- This socket holds a drone's plug-in arm, which one person must be able to lock and free with one hand tool, from below.
- Datum: the mouth's plane and the level axis; depths run inward.
- Arm: carbon tube, 25 mm, ending 64.5 mm deep.
- Behind it sits an electrical receptacle: rim 24.8 x 2 mm, then a body 22.9 x 26 mm, with leads running on inward.
- The leg's tee has two dogs, above and below the tube, 14 mm wide and 8 mm long, that enter the mouth. They are cut from a ring of 25.2 mm bore and 30 mm outside.
- Two frame clamps, 10 mm wide, centred 77 and 126 mm deep, with 30 mm saddles and flats 28 mm across.
- A sponge sleeve of 29 mm bore covers the outside from 27.5 to 69.5 mm.
- The lock lies to the left, seen looking into the mouth, towards the machine's flank.
- Loads: 67 N m of bending at the mouth; an estimated 115 N m of twist in a touchdown.
- Rain and spray. 200 a year.

One bolt has to grip the tube without crossing the leads inside it. I slit the socket's left wall for 44 mm and draw the slit shut with an M6 bolt in an ear. The bolt stands upright, 16.5 mm beside the axis. Its clearance hole misses the 25.1 mm bore by 0.65 mm, which is thin but keeps the ear short.

The twist shouldn't rest on friction. A slot 14.06 mm wide and 8.5 mm deep crosses the mouth and takes the dogs. If they carried all 115 N m, their flanks would see about 217 MPa, below the 276 MPa yield of 6061-T6.

The bore steps to 23 mm at 68 mm, which seats the receptacle's rim. Outside, a 38 mm collar tapers to a 30 mm barrel before the sponge sleeve begins. Flats 10.2 mm long key the barrel in both clamps. Barrel and bores are turned; collar, flats and bolt hole are milled, and the slit comes last, so that the ring stays stiff until then.

CAD program (CadQuery, mm):

```python
"""Mirrored arm socket. The level axis is z, which runs inward from the mouth at z = 0; x points up."""

import cadquery as cq

CLEAR = {3: 3.4, 4: 4.5, 5: 5.5, 6: 6.6}
CLAMP_AT = (537, 586)
CLAMP_T = 10
SOCKET_FROM, SOCKET_L, SOCKET_D, COLLAR_D, COLLAR_L, COLLAR_CONE = 460, 134, 30, 38, 27, 4
SOCKET_BORE, SOCKET_DEPTH, SOCKET_WAY, SOCKET_FLAT = 25.1, 68, 23, 14
LOCK_AT = 15
LOCK_OFF = 16.5
LOCK_SEAT_D = 11
LUG_HALF, LUG_OUT, SLIT_W, SLIT_L = 11, 22.5, 3.175, 44
DOG_W, DOG_L, DOG_PLAY = 14, 8, 0.06

COLLAR_FLAT = COLLAR_L - COLLAR_CONE
SOCKET_OUTSIDE = [(COLLAR_D / 2, COLLAR_FLAT), (SOCKET_D / 2, COLLAR_L), (SOCKET_D / 2, SOCKET_L - 0.5), (SOCKET_D / 2 - 0.5, SOCKET_L)]
SOCKET_INSIDE = [(SOCKET_BORE / 2 + 0.5, 0), (SOCKET_BORE / 2, 0.5), (SOCKET_BORE / 2, SOCKET_DEPTH), (SOCKET_WAY / 2, SOCKET_DEPTH), (SOCKET_WAY / 2, SOCKET_L)]


def turned(points):
    return cq.Workplane("XZ").polyline(points).close().revolve(360, (0, 0), (0, 1))


def make_collar():
    lug = cq.Workplane("XY").box(2 * LUG_HALF, LUG_OUT, COLLAR_FLAT, centered=(True, False, False))
    return (
        cq.Workplane("XY")
        .circle(COLLAR_D / 2)
        .extrude(COLLAR_FLAT)
        .union(lug)
        .edges("|Z")
        .filter(lambda e: 1 < e.Center().y < LUG_OUT - 1)
        .fillet(5)
        .edges("|Z")
        .edges(">Y")
        .fillet(3)
        .faces("<Z")
        .edges()
        .chamfer(1)
    )


def make_arm_socket():
    """The lock bolt draws the slit shut beside the tube, so nothing crosses the cables' way."""
    clamp_flats = (
        cq.Workplane("XY")
        .pushPoints([(side * (SOCKET_FLAT + 2), 0, at - SOCKET_FROM) for at in CLAMP_AT for side in (-1, 1)])
        .box(4, SOCKET_D, CLAMP_T + 0.2)
    )
    dog_way = cq.Workplane("XY").box(COLLAR_D + 2, DOG_W + DOG_PLAY, 2 * DOG_L + 1)
    slit = cq.Workplane("XZ").slot2D(2 * SLIT_L, SLIT_W, 90).extrude(-LUG_OUT)
    lock = cq.Workplane("YZ", origin=(0, LOCK_OFF, LOCK_AT))
    return (
        make_collar()
        .union(turned([(0, COLLAR_FLAT), *SOCKET_OUTSIDE, (0, SOCKET_L)]))
        .cut(turned([(0, 0), *SOCKET_INSIDE, (0, SOCKET_L)]))
        .cut(clamp_flats)
        .cut(dog_way)
        .cut(slit)
        .cut(lock.circle(6 / 2).extrude(COLLAR_D, combine=False))
        .cut(lock.circle(CLEAR[6] / 2).extrude(-COLLAR_D, combine=False))
        .cut(lock.workplane(offset=-LUG_HALF).circle(LOCK_SEAT_D / 2).extrude(LUG_HALF - COLLAR_D, combine=False))
    )


result = make_arm_socket().mirror("XZ")
```
